A cover for the outer face of a mower's rear wheel. It turns with the wheel and brushes along hedges and kerbs, but carries no drive. z runs outboard from the hub's joint plane.

The hub ends in a stud: tip at z = 36, 9 mm across, two flats 7.4 apart, and an M4 thread 10 deep. Rim and tyre both end at z = 37; the rim is 84 in radius there, the tyre 89. The rim's ribs and collar reach z = 20, and the hub's face, 90 across, lies at z = 21.5.

A hub cap, 38 mm across its foot, sits on this part at z = 28. It has three hooks, 120° apart, 6 mm wide and between 7.8 and 9.3 from the axis, whose barbs stand out to 10 and catch under a face at z = 36.

The owner should be able to take it off. Sun, mud and hose water. 40,000 a year.

This is a face part in full sun, so ASA, moulded in its colour. Walls are about 2.5 mm in the outer band, the middle and the sleeve, 2.7 to 3.2 in the dish, 1.8 to 2 under its sunk sectors and 3.3 at the edge.

One M4 screw in the stud holds it, hidden by the cap. A single screw would let the cover turn and work loose, so a socket behind the screw's seat fits the stud's two flats with 0.15 play.

The face is a dish. Its outer band lies at z = 42 and the middle falls to 28, which gives the cap its seat, and its back stays 4 mm clear of the hub's face. From there a sleeve rises again to the stud. Three slots in its end let the cap's hooks through to catch at z = 36.

At 87 radius the edge covers the joint between rim and tyre, and stops 0.3 short of both, so that the cover seats on the stud and not on them. A tilt of 0.2° closes that gap: when a kerb presses on the edge it touches, and rim and tyre, which turn with it, back it up. Three bands of fourteen slots pierce the outer band, and three shallow sectors are sunk into the dish.

The model, in build123d:

```python
"""Rear wheel cover."""

import math
from build123d import *

WALL = 3
THIN = 2.5
DRAFT = 1
SLIGHT = 0.7  # draft of ribs, bosses and cores
THIN_COVE = THIN / 2
CLEAR = 4.5
FLANGE_T = 6
STUD_Z = 36
STUD_FLAT = 3.7
CARRIER_T = 15.5
ROW_Z = FLANGE_T + CARRIER_T
COVER_R, DISH_R, COVER_Z = {"front": 76, "rear": 87}, {"front": 50, "rear": 56}, 42.5
CAP_Z = (28, 49)
HOOK_R = (7.8, 9.3)
HOOK_HALF = 3


def tan(degrees):
    return math.tan(math.radians(degrees))


def polar(radius, degrees):
    return radius * math.cos(math.radians(degrees)), radius * math.sin(math.radians(degrees))


def outline(corners, z, inset=0.0):
    """A closed outline through corners (x, y, rounding), moved inward by inset; z is a height or a function of x."""
    flat = [Vector(x, y) for x, y, _ in corners]
    sense = math.copysign(1, sum(a.cross(b).Z for a, b in zip(flat, flat[1:] + flat[:1])))
    points, cuts = [], []
    for k, corner in enumerate(flat):
        before, after = (corner - flat[k - 1]).normalized(), (flat[(k + 1) % len(flat)] - corner).normalized()
        fold = 1 + before.dot(after)
        moved = corner + Vector(0, 0, sense).cross(before + after) * (inset / fold)
        points.append(Vector(moved.X, moved.Y, z(moved.X) if callable(z) else z))
        cuts.append(corners[k][2] and max(corners[k][2] - inset * sense * before.cross(after).Z / fold, 0.5))
    edges, ends = [], []
    for k, point in enumerate(points):
        legs = [(points[j] - point, cuts[j]) for j in (k - 1, (k + 1) % len(points))]
        ends.append([point + leg.normalized() * cuts[k] * min(1, 0.96 * leg.length / (cuts[k] + other or 1)) for leg, other in legs])
    for k, point in enumerate(points):
        if cuts[k]:
            edges.append(Edge.make_bezier(ends[k][0], point, ends[k][1]))
        edges.append(Edge.make_line(ends[k][1], ends[(k + 1) % len(points)][0]))
    return Wire(edges)


def skin(*outlines):
    return Solid.make_loft(list(outlines), ruled=True)


def prism(corners, z0, z1, draft=DRAFT, inset=0.0):
    """The outline at z0, narrowing toward z1 by the draft (widening, if that is negative)."""
    return skin(outline(corners, z0, inset), outline(corners, z1, inset + abs(z1 - z0) * tan(draft)))


def oblong(x0, x1, y0, y1, cut=0):
    return [(x0, y0, cut), (x1, y0, cut), (x1, y1, cut), (x0, y1, cut)]


def pad(x0, x1, y0, y1, z0, z1, draft=SLIGHT, cut=0):
    return prism(oblong(x0, x1, y0, y1, cut), z0, z1, draft)


def peg(at, z0, z1, d, draft=-SLIGHT):
    """A round of diameter d at z0, which narrows toward z1 by the draft: as it stands, a boss from its tip to its root."""
    base = Plane((at[0], at[1], z0), x_dir=(1, 0, 0), z_dir=(0, 0, z1 - z0))
    if not draft:
        return Solid.make_cylinder(d / 2, abs(z1 - z0), base)
    return Solid.make_cone(d / 2, d / 2 - abs(z1 - z0) * tan(draft), abs(z1 - z0), base)


def bore(at, z0, z1, d):
    return peg(at, z0, z1, d, 0)


def spun(profile):
    """A profile of (radius, z), revolved about z; a third number rounds that corner."""
    section = Face(Wire.make_polygon([(r, 0, z) for r, z, *_ in profile]))
    for r, z, radius in (corner for corner in profile if any(corner[2:])):
        section = section.fillet_2d(radius, [section.vertices().sort_by_distance((r, 0, z))[0]])
    return Solid.revolve(section, 360, Axis.Z)


def corners_at(sketch, *points):
    return [sketch.vertices().sort_by_distance((x, y, 0))[0] for x, y in points]


end = "rear"

r, dish, foot = COVER_R[end], DISH_R[end], CAP_Z[0]
with BuildPart() as cover:
    with BuildSketch(Plane.XZ) as section:
        rim, hub_top, hub_foot = (r - 3.5, COVER_Z - THIN - 0.5), (11.2, STUD_Z), (13.9, foot)
        Polygon((CLEAR / 2, STUD_Z), hub_top, (11.5, foot - THIN), (23.5, foot - THIN), (dish + 1, rim[1]), rim, (r - 3.3, ROW_Z + CARRIER_T + 0.3), (r, ROW_Z + CARRIER_T + 0.3),
                (r - 0.05, COVER_Z - 2), (r - 2, COVER_Z), (r - 4, COVER_Z), (r - 4.5, COVER_Z - 0.6), (dish + 3, COVER_Z - 0.6), (dish + 2.5, COVER_Z), (dish, COVER_Z), (22.5, foot), hub_foot, (13.6, STUD_Z + THIN), (CLEAR / 2, STUD_Z + THIN), align=None)
        fillet(corners_at(section, rim, hub_foot), THIN_COVE)
        fillet(corners_at(section, hub_top), 1)
    revolve()
    # three bands of slots, and three sunk sectors in the dish
    step = 3.6
    add([Rot(0, 0, 120 * band + (k - 6.5) * step) * pad(r - 18, r - 6, -1.2, 1.2, COVER_Z - THIN - 0.8, COVER_Z + 1, -2) for band in range(3) for k in range(14)], mode=Mode.SUBTRACT)
    sector = spun([(24.5, foot - 0.1), (dish - 1.5, COVER_Z - 1.9), (dish - 1.5, COVER_Z + 1), (24.5, COVER_Z + 1)]) & prism([(0, 0, 0), (*polar(80, -28), 0), (*polar(80, 28), 0)], 20, 50, -2)
    add([Rot(0, 0, 120 * band + 60) * sector for band in range(3)], mode=Mode.SUBTRACT)
    # a socket for the stud's flats, and slots for the cap's hooks
    add(peg((0, 0), STUD_Z - 4, STUD_Z, 12.6))
    add(peg((0, 0), STUD_Z, STUD_Z - 5, 9.4, -2) & pad(-6, 6, -STUD_FLAT - 0.15, STUD_FLAT + 0.15, STUD_Z, STUD_Z - 5, -1.5), mode=Mode.SUBTRACT)
    slot = (bore((0, 0), STUD_Z, STUD_Z + WALL, 2 * HOOK_R[1] + 0.4) - bore((0, 0), 0, 50, 2 * HOOK_R[0] - 1.8)) & pad(0, 15, -HOOK_HALF - 0.3, HOOK_HALF + 0.3, 0, 50, 0)
    add([Rot(0, 0, 120 * k) * slot for k in range(3)], mode=Mode.SUBTRACT)

result = cover.part
```
